When a linear axis looks for its home position, its slide creeps at 0.01 m/s, with up to 20.3 kg moving, against two soft stops at that end. Each stop sits in a blind hole, 6 mm across and 7 deep, in a cast housing's face, 24.5 mm from the middle and 38 mm above the bed, and meets the end of a rib that reaches from 19 to 32 mm from the middle and comes to 2.5 mm from that face at the end of the stroke. There may be oil mist from the guide; 8,000 are needed a year, and once the axis is open, a fitter should be able to replace one by hand.

At 0.01 m/s the moving mass carries only 0.5 x 20.3 x 0.01² = 0.001 J, so a small solid piece of rubber is enough. NBR stands the guide's oil and grease, and compression moulding makes the whole piece in one step.

The head is 2.5 mm high, which puts the stop exactly at the end of the stroke. At 10 mm across it stays within the width of the rib that hits it.

The stem is 6.6 mm thick in a 6 mm hole, so it holds by its own squeeze and needs neither glue nor screw. Its tip narrows to 5.4 mm to find the hole. It is only 4 mm long in the 7 mm hole, because rubber keeps its volume: squeezed from 6.6 to 6 mm, the stem grows to about 4.6 mm and leaves 2.4 mm free, and the air shut in there pushes back with only about 5 N. A 6 mm stem would grow to about 7 mm and fill the hole, and the air could hold the head off the face and shift the stop. The buffer isn't meant for a crash at working speed.

The model, in build123d:

```python
"""Buffer. Its head stands on z = 0."""

from build123d import *

BUFFER_D, BUFFER_H, BUFFER_HOLE_D, BUFFER_STEM = 10, 2.5, 6, 4  # for homing at 0.01 m/s, not for a crash; the short stem leaves room for air in the 7 deep hole

stem = BUFFER_HOLE_D / 2 + 0.3
with BuildPart() as buffer:
    with BuildSketch(Plane.XZ):
        Polygon((0, -BUFFER_STEM), (stem - 0.6, -BUFFER_STEM), (stem, 1 - BUFFER_STEM), (stem, 0), (BUFFER_D / 2, 0), (BUFFER_D / 2 - 0.5, BUFFER_H), (0, BUFFER_H), align=None)
    revolve(axis=Axis.Z)
    fillet(buffer.edges().group_by(Axis.Z)[-1], 0.8)

result = buffer.part
```
